This is the bulkhead that holds the steerable nose leg of a 43 kg drone. Its front face is at y -347. x is from the centre line, z above the chord plane.

- Steering block, 36 wide, on the front face: M4 threads at x ±12, z -100 and -52. The wheel touches the ground 12 behind that face. Take 1,000 N upward there; a web glued behind on the centre line helps against knocks.
- Body shells: the frame fills them, from about z -128 to 98 at the centre.
- Two 4 mm keels, inner faces at x ±125, cross it.
- Two air ducts pass below, x ±26.5 to ±114.5, top at z -83.5.
- A 4 mm battery tray, top at z -40, butts on the back. Two 4 mm stays, at x ±76 to ±80 and z -19, come from the front.
- The steering link passes at x 28, above z -30.
- Trim plates 120 wide are lifted over it by hand.
- 50 a year.

Everything here meets in one plane, so the frame is a flat piece of 6 mm birch plywood, laser-cut with all its openings and varnished, but for the edges and faces that are glued.

The wheel's 1,000 N acts 12 mm behind the front face. Over bolts 48 mm apart that pulls 250 N on a pair, or about 1.3 MPa under two 12 mm washers. The lower two holes sit in a tongue 53 mm wide between the duct openings. These run out at the bottom edge, so the ducts can come up with the lower shell.

Above z 20 the frame is open between the keels. Below that, an opening 132 mm wide goes down to a sill at z -8 for hands and trim plates, and a narrower one to z -36 for the steering link. The keels enter slots that are open upward from z -20. Through mortises take tenons of the tray and the stays, so these parts locate themselves for gluing. Slots and mortises have 0.15 mm of play a side.

CAD program (CadQuery, mm):

```python
"""Nose frame, drawn flat: X is the brief's x, Y is the brief's z, and Z runs forward from the back face at 0 to the front face at 6."""

import functools
import math
import cadquery as cq

CHORD_Z = 462
SIDES = (1, -1)  # port, starboard
ROOT_SECTION = (0, 470, 44, 24, 0.5, 0.32, 0.26, 1)
BODY_ROWS = [  # at even steps from the centre line to the wing root
    (-540, 800, 145, 193, 0.85, 0.39, 0.50, 1.8),
    (-523, 782, 138, 192, 0.85, 0.39, 0.50, 1.8),
    (-476, 714, 119, 186, 0.84, 0.39, 0.51, 1.8),
    (-392, 594, 93, 168, 0.80, 0.39, 0.52, 1.7),
    (-284, 510, 69, 135, 0.73, 0.39, 0.51, 1.5),
    (-168, 478, 54, 80, 0.63, 0.37, 0.46, 1.2),
    (-54, 471, 47, 38, 0.54, 0.34, 0.34, 1.05),
    ROOT_SECTION]
BODY_HALF = 420
EDGE = 0.8  # half the thickness of a trailing edge
BODY_WALL = 1.6
BOND = 0.15
FIT = 0.05
LAP = 16
INLET = [(29, -161, 12), (112, -143, 12), (112, -86, 42), (29, -86, 38)]  # corners of the port inlet: x, z, radius
DUCT_WALL = 2.5
PLY = 4
THICK = 6
NOSE_FRAME = (-347, THICK)
KEEL_X = 125
KEEL_LAP = -20
SLOT_PLAY = 0.15
TRAY_Z = -40
SHELF_Z = 24
TAB, TRAY_TAB_X, NOSE_SILL, NOSE_SILL_HALF = 18, 80, -8, 66
TRIM_STAY = (76, PLY)
TRIM_STAY_Z = -19
BLOCK_Z = (351, 429)
BLOCK_BOLTS = (24, 48)
CLEAR = {3: 3.4, 4: 4.5, 5: 5.5, 6: 6.6, 8: 9}


@functools.cache
def body_slopes():
    """Spanwise slopes of a fair curve through BODY_ROWS, level at the centre line and at the wing root."""
    slopes = [[0.0] * len(BODY_ROWS[0]) for _ in BODY_ROWS]
    for _ in range(40):
        for k in range(1, len(BODY_ROWS) - 1):
            slopes[k] = [(3 * (b - a) - p - q) / 4 for a, b, p, q in zip(BODY_ROWS[k - 1], BODY_ROWS[k + 1], slopes[k - 1], slopes[k + 1])]
    return slopes


@functools.cache
def centre(x):
    """The blended body, and beyond it the parallel wing stubs."""
    k, t = divmod(min(abs(x), BODY_HALF - 1e-9) / BODY_HALF * (len(BODY_ROWS) - 1), 1)
    k, slopes = int(k), body_slopes()
    return tuple((1 + 2 * t) * (1 - t) ** 2 * a + t * (1 - t) ** 2 * p + t * t * (3 - 2 * t) * b + t * t * (t - 1) * q
                 for a, b, p, q in zip(BODY_ROWS[k], BODY_ROWS[k + 1], slopes[k], slopes[k + 1]))


def outer_point(x, u, side):
    """(y, height) at the fraction u of the chord; side is 1 above the chord plane and -1 below."""
    front, back, high, deep, nose, crest_up, crest_down, full = centre(x)
    size, crest, full = (high, crest_up, 1) if side > 0 else (deep, crest_down, full)
    g = (u / crest) ** nose * (1 - u) / (1 - crest) * math.exp((1 / (1 - crest) - nose / crest) * (u - crest))
    return front + (back - front) * u, (size - EDGE * crest) * g * full / (1 + g * (full - 1)) + EDGE * u


def point(x, s, side, inset):
    """The same, inset square to the surface; s runs from 0 to 1 and crowds the points at the nose."""
    u = max(s * s, 1e-9)
    y, z = outer_point(x, u, side)
    y1, z1 = outer_point(x, u * 0.9999, side)
    y2, z2 = outer_point(x + 0.01, u, side)
    run = math.hypot(y - y1, z - z1)
    ny, nz = (z1 - z) / run, (y - y1) / run
    inset *= math.hypot(1, ((y2 - y) * ny + (z2 - z) * nz) / 0.01)
    return y - ny * inset, z - nz * inset


def solve(beyond, low, high):
    """Where between low and high the test turns true."""
    for _ in range(28):
        middle = (low + high) / 2
        low, high = (low, middle) if beyond(middle) else (middle, high)
    return high


@functools.cache
def reach(x, side, inset):
    """The values of s between which the inset face stands clear of the chord plane."""
    return solve(lambda s: point(x, s, side, inset)[1] > 0, 0, 0.5), solve(lambda s: point(x, s, side, inset)[1] < 0, 0.5, 1)


def level(x, y, side, inset):
    """z of the face at x, y."""
    s = solve(lambda s: point(x, s, side, inset)[0] > y, *reach(x, side, inset))
    return side * (point(x, s, side, inset)[1] + BOND / 2)


def steps(a, b, count):
    return [a + (b - a) * k / count for k in range(count + 1)]


def room_z(x, side):
    """The room between the skins, across the span, clear of both faces of the frame."""
    return side * min(side * level(x, face, side, BODY_WALL + FIT) for face in (NOSE_FRAME[0], sum(NOSE_FRAME)))


def window(u0, u1, v0, v1, radius=0):
    """A cutter through the plate."""
    block = cq.Workplane("XY").moveTo((u0 + u1) / 2, (v0 + v1) / 2).rect(u1 - u0, v1 - v0).extrude(THICK)
    return block.edges("|Z").fillet(radius) if radius else block


def pairs(a, b):
    return [(i * a / 2, k * b / 2) for i in SIDES for k in SIDES]


BLOCK_HOLES = [(x, sum(BLOCK_Z) / 2 - 4 + z) for x, z in pairs(*BLOCK_BOLTS)]

# the outline stops where the room has shrunk to the height of two laps
tip = solve(lambda x: centre(x)[0] > NOSE_FRAME[0] - 5, 0, BODY_HALF)
half = solve(lambda x: room_z(x, 1) - room_z(x, -1) < 2 * LAP + 6, 0, tip)
places = [half * math.sin(t) for t in steps(-1.3, 1.3, 48)]
lower = [(x, room_z(x, -1)) for x in places]
upper = [(x, room_z(x, 1)) for x in places[::-1]]
parameters = list(range(len(places)))

(inner, _, _), (outer, _, _), (_, top, outer_r), (_, _, inner_r) = INLET
room = DUCT_WALL + 0.1
duct = (
    window(inner - room, outer + room, -250, top + room)
    .edges("|Z").edges(">(1,1,0)").fillet(outer_r + room)
    .edges("|Z").edges(">(-1,1,0)").fillet(inner_r + room)
)
link = window(-18, 46, TRAY_Z + 4, 100, 5)
hand = window(-NOSE_SILL_HALF, NOSE_SILL_HALF, NOSE_SILL, 100, 8)  # the trim weights pass over the sill

result = (
    cq.Workplane("XY")
    .spline(lower, parameters=parameters)
    .lineTo(*upper[0])
    .spline(upper, parameters=parameters)
    .close()
    .extrude(THICK)
    # the keels' slots, and the room between them down to the sill
    .cut(window(-KEEL_X, KEEL_X, SHELF_Z - PLY, 300))
    .pushPoints([(s * (KEEL_X + PLY / 2), (KEEL_LAP + 300) / 2) for s in SIDES])
    .rect(PLY + 2 * SLOT_PLAY, 300 - KEEL_LAP)
    .cutBlind(THICK)
    .cut(duct)
    .cut(duct.mirror("YZ"))
    .cut(link)
    .cut(hand)
    # bolts
    .pushPoints([(x, z - CHORD_Z) for x, z in BLOCK_HOLES])
    .circle(CLEAR[4] / 2)
    .cutBlind(THICK)
    # mortises for the tray
    .pushPoints([(s * TRAY_TAB_X, TRAY_Z - PLY / 2) for s in SIDES])
    .rect(TAB + 2 * SLOT_PLAY, PLY + 2 * SLOT_PLAY)
    .cutBlind(THICK)
    # mortises for the trim stays
    .pushPoints([(s * (TRIM_STAY[0] + TRIM_STAY[1] / 2), TRIM_STAY_Z) for s in SIDES])
    .rect(TRIM_STAY[1] + 2 * SLOT_PLAY, TAB + 2 * SLOT_PLAY)
    .cutBlind(THICK)
)
```
